Needed: 5,000 pivots a year for a small sprung latch in the plastic tub of a table tennis robot.

- The pivot passes through 6.2 mm holes in four ABS walls, each 2.6 mm thick. The inner pair stands 93.5 mm apart, and the outer faces of the outer pair are 182 mm apart.
- The latch has two steel cheeks with 6.2 mm holes, each with its middle 1.1 mm inside an inner wall. Each cheek pulls with 106 N and turns 13° when the latch is opened by hand.
- A torsion spring of 7 mm inside diameter sits on the pivot between the cheeks.
- It goes in from one side, after latch and spring are in place, and must come out again for repair.
- The trays are fitted later. On each side, 22 mm outside the outer wall, the nut and the end of a tray screw then reach up to 1.6 mm into the pivot's way out.
- Balls roll past both ends, so little should stand out there.
- The rooms can be damp.

A plain 6 mm rod suits the holes and lets the pivot slide in from either side. It is sawn from free-cutting steel bar. Only the ends see the lathe, for a groove and a 0.5 mm chamfer each; the body keeps the bar's surface. Zinc plating protects it in damp rooms.

The load is small. Each cheek pulls about 2.4 mm from the middle of its wall, so the bending moment is 106 x 2.4 = 254 N mm. On a 6 mm rod that is 12 MPa. The wall sees 106 / (6 x 2.6) = 6.8 MPa, which ABS carries.

A retaining clip at each end holds it, and either one comes off for repair. The rod then slides out at the other end, once the tray screw and nut in its way there are taken out. The grooves are 5 mm across and 0.8 wide, and start 91.2 mm from the middle, 0.2 outside the walls. The rod is 188.8 mm long, so 3.4 mm stands out at each side.

CAD program (CadQuery, mm):

```python
"""Latch pin."""

import cadquery as cq

PARAPET_HALF = 91
PIN_D = 6
CLIP_GROOVE = 5
GROOVE_W = 0.8
PIN_END = 3.2

LATCH_CLIP = PARAPET_HALF + 0.2
clip = LATCH_CLIP

r, end = PIN_D / 2, clip + PIN_END
half = [(r, clip), (CLIP_GROOVE / 2, clip), (CLIP_GROOVE / 2, clip + GROOVE_W), (r, clip + GROOVE_W), (r, end - 0.5), (r - 0.5, end), (0, end)]
pin = (
    cq.Workplane("XZ")
    .polyline([(x, -z) for x, z in half[::-1]] + half)
    .close()
    .revolve(360, (0, 0, 0), (0, 1, 0))
)

result = pin
```
